This wall in an outdoor air conditioner parts the compressor's bay from the louvred intake behind it, and carries a 1.1 kg fan turning at 2,500 rpm. Measure from mid-width, the base's top face and the wall's front.

- Side walls: 444 mm apart, with 3.5 mm holes 11 mm back at heights 38.5, 123.5 and 208.5. The right one has an M4 earth stud 11 mm back at 168.5.
- Base: 3.5 mm holes 11 mm back at x 0 and ±150. Its end tabs, 1.5 mm thick and 17.5 high, line the side walls.
- Fan: axis at x 85, height 111.5. Inlet ring (throat 125.5, four holes on 158) and bracket (holes 229 x 44) sit in front.
- Stiffening: a 1 mm steel angle, spot-welded up the wall's front at x -39 from height 6.5 to 234.5, stands 17 mm forward. The bracket's two tails are bolted to lugs on the base.
- Back panel: 24.5 mm back, from height 240.5 up, where the louvres end. Its M4 screw is at x 0, height 248. The case's lips leave 416 mm there.

Rain gets in. We build 2,000 a year.

The wall must shut the intake off from the bay and hold a running fan. It is 1 mm galvanised sheet, laser-cut, bent, and powder-coated against the rain.

Tabs 19 mm deep fold back at both sides and at the foot. They take the rivets and stiffen the edges. The middle, where the fan hangs, relies on the welded angle and the bracket's tails: with them and the bracket's turned edges, the fan's first mode lies at 75 Hz, 1.8 times its speed of 41.7 Hz. The side tabs start 18 mm up, 0.5 mm above the base's end tabs, and the foot is narrowed to 437 mm to pass between those.

The top folds back 24.5 mm and then up 15 mm. That roofs the intake where the louvres end and gives the back panel its seat. The lip is 415 mm wide, to fit the 416 mm between the case's lips.

A 143 mm opening leaves the ring's 125.5 mm throat free and keeps 5.5 mm of steel up to the stud holes on 158. That puts the studs' centres 7.5 mm from its edge, and M4 press-in studs need 7.2 mm: an opening of 145 mm would leave them only 6.5 mm. Eight 4 mm holes take pressed-in studs, so ring and bracket are fitted from the front. Paint would insulate the wall, so a 5.5 mm hole in the right tab goes over the earth stud, where a serrated nut cuts through the powder to the steel.

The model, in CadQuery:

```python
"""Fan bulkhead.

x = 0 is mid-width, y runs toward the back and z up.
The wall's front lies at y = 140, the base's top face at z = 21.5.
"""

import math
import cadquery as cq

T = 1  # panels; every inside bend radius is one thickness
T_HEAVY = 1.5  # base, flange angles, fan brackets
RELIEF = 1  # at the ends of bends
SEAM = 0.5  # between neighbouring edges
TAB = 19  # riveted or bolted flange, over the outside
TAB_HOLE = 11  # its holes, from the outside of the bend
M5_CLEAR = 5.5
CLINCH_M4 = 5.4
STUD_D = 4
RIVET_HOLE = 3.5
CASE_W = 446
FLANGE = 20  # both legs of the mounting angles
SIDE = CASE_W / 2
INNER = SIDE - T
BOTTOM = FLANGE
BACK = 164.5
LIP = 15
OPENING = SIDE - LIP
CROSS_RIVETS_X = (-150, 0, 150)
BULKHEAD_Y, BULKHEAD_TOP = 140, 262
BULKHEAD_RIVETS_Z = (60, 145, 230)
BULKHEAD_BOND_Z = 190  # stud that earths the riveted panel
OUTER_FAN_AT = (85, 133)
RING_CIRCLE, RING_OPENING = 158, 143  # the ring's studs lie 7.5 from the opening's edge; M4 press-in studs need 7.2
BRACKET_FOOT = 18
BRACKET_EDGE = 7.5
BRACKET_PITCH = 44
OUTER_BRACKET_SPAN = 208  # between the legs


def corners(centre, wide, high):
    return [(centre[0] + i * wide / 2, centre[1] + k * high / 2) for i in (-1, 1) for k in (-1, 1)]


def on_circle(centre, d):
    """Four holes on a bolt circle, at 45 degrees."""
    return corners(centre, d / math.sqrt(2), d / math.sqrt(2))


def bracket_holes(centre, span):
    return corners(centre, span + 2 * (BRACKET_FOOT - BRACKET_EDGE), BRACKET_PITCH)


OUTER_BRACKET_STUDS = bracket_holes(OUTER_FAN_AT, OUTER_BRACKET_SPAN)
OUTER_RING_STUDS = on_circle(OUTER_FAN_AT, RING_CIRCLE)


def fold(plane, points, start, length, t=T):
    """A strip folded along these corners of one of its faces, with the metal on the left, length wide from start."""
    path = [cq.Vector(*p) for p in points]
    ways = [(b - a).normalized() for a, b in zip(path, path[1:])]
    lefts = [cq.Vector(-way.y, way.x) for way in ways]
    other = [p + (a + b) * (t / (1 + a.dot(b))) for p, a, b in zip(path, lefts[:1] + lefts, lefts + lefts[-1:])]
    base = cq.Workplane(plane).workplane(offset=start)
    strip = base.polyline(path + other[::-1]).close().extrude(length)

    insides, outsides = [], []
    for k in range(1, len(path) - 1):
        left_turn = ways[k - 1].cross(ways[k]).z > 0
        inside, outside = (other[k], path[k]) if left_turn else (path[k], other[k])
        insides.append(inside)
        outsides.append(outside)
    for bends, radius in ((insides, t), (outsides, 2 * t)):
        middles = [base.plane.toWorldCoords((p.x, p.y, length / 2)).toTuple() for p in bends]
        edges = [strip.edges(cq.selectors.NearestToPointSelector(m)).val() for m in middles]
        strip = strip.newObject(edges).fillet(radius)
    return strip


def block(xs, ys, zs):
    """A box between these limits."""
    size = [abs(b - a) for a, b in (xs, ys, zs)]
    return cq.Workplane("XY").box(*size, centered=False).translate((min(xs), min(ys), min(zs)))


def notch_sides(x, ys, zs):
    """What lies further out than x, left and right."""
    return block((-SIDE, -x), ys, zs).union(block((x, SIDE), ys, zs))


def drill(plane, origin, points, d, depth=10):
    return cq.Workplane(plane, origin=origin).pushPoints(points).circle(d / 2).extrude(depth)


def side_tabs(y, low, high):
    """Tabs folded back from an upright sheet whose front lies at y."""
    return fold("XY", [(-INNER, y + TAB), (-INNER, y), (INNER, y), (INNER, y + TAB)], low, high - low)


TAB_ROOT = INNER - 2 * T - SEAM

foot = BOTTOM + T_HEAVY
hole_y = BULKHEAD_Y + TAB_HOLE

# behind it lies the intake room that all the louvres feed
bulkhead = (
    fold(
        "YZ",
        [(BACK - T, BULKHEAD_TOP + LIP), (BACK - T, BULKHEAD_TOP), (BULKHEAD_Y, BULKHEAD_TOP), (BULKHEAD_Y, foot), (BULKHEAD_Y + TAB, foot)],
        -TAB_ROOT,
        2 * TAB_ROOT,
    )
    .cut(notch_sides(OPENING - SEAM, (BACK - 2 * T - RELIEF, BACK), (BULKHEAD_TOP - T, BULKHEAD_TOP + 2 * LIP)))
    .cut(notch_sides(INNER - 2 * T_HEAVY - SEAM, (BULKHEAD_Y, BACK), (BOTTOM, BOTTOM + TAB + SEAM)))
    .union(side_tabs(BULKHEAD_Y, BOTTOM + TAB + SEAM, BULKHEAD_TOP - 2 * T - RELIEF))
)

# fan opening and studs, then the clinch nut in the top lip
bulkhead = (
    bulkhead
    .cut(drill("XZ", (0, BULKHEAD_Y + 5, 0), [OUTER_FAN_AT], RING_OPENING))
    .cut(drill("XZ", (0, BULKHEAD_Y + 5, 0), OUTER_RING_STUDS + OUTER_BRACKET_STUDS, STUD_D))
    .cut(drill("XZ", (0, BACK + 5, 0), [(0, BULKHEAD_TOP + LIP / 2)], CLINCH_M4))
)

# rivets in the side tabs and the foot, and the earthing stud's hole on the right
bulkhead = (
    bulkhead
    .cut(drill("YZ", (-SIDE, 0, 0), [(hole_y, z) for z in BULKHEAD_RIVETS_Z], RIVET_HOLE, CASE_W))
    .cut(drill("XY", (0, 0, BOTTOM - 5), [(x, hole_y) for x in CROSS_RIVETS_X], RIVET_HOLE))
    .cut(drill("YZ", (SIDE - 5, 0, 0), [(hole_y, BULKHEAD_BOND_Z)], M5_CLEAR))
)

result = bulkhead
```
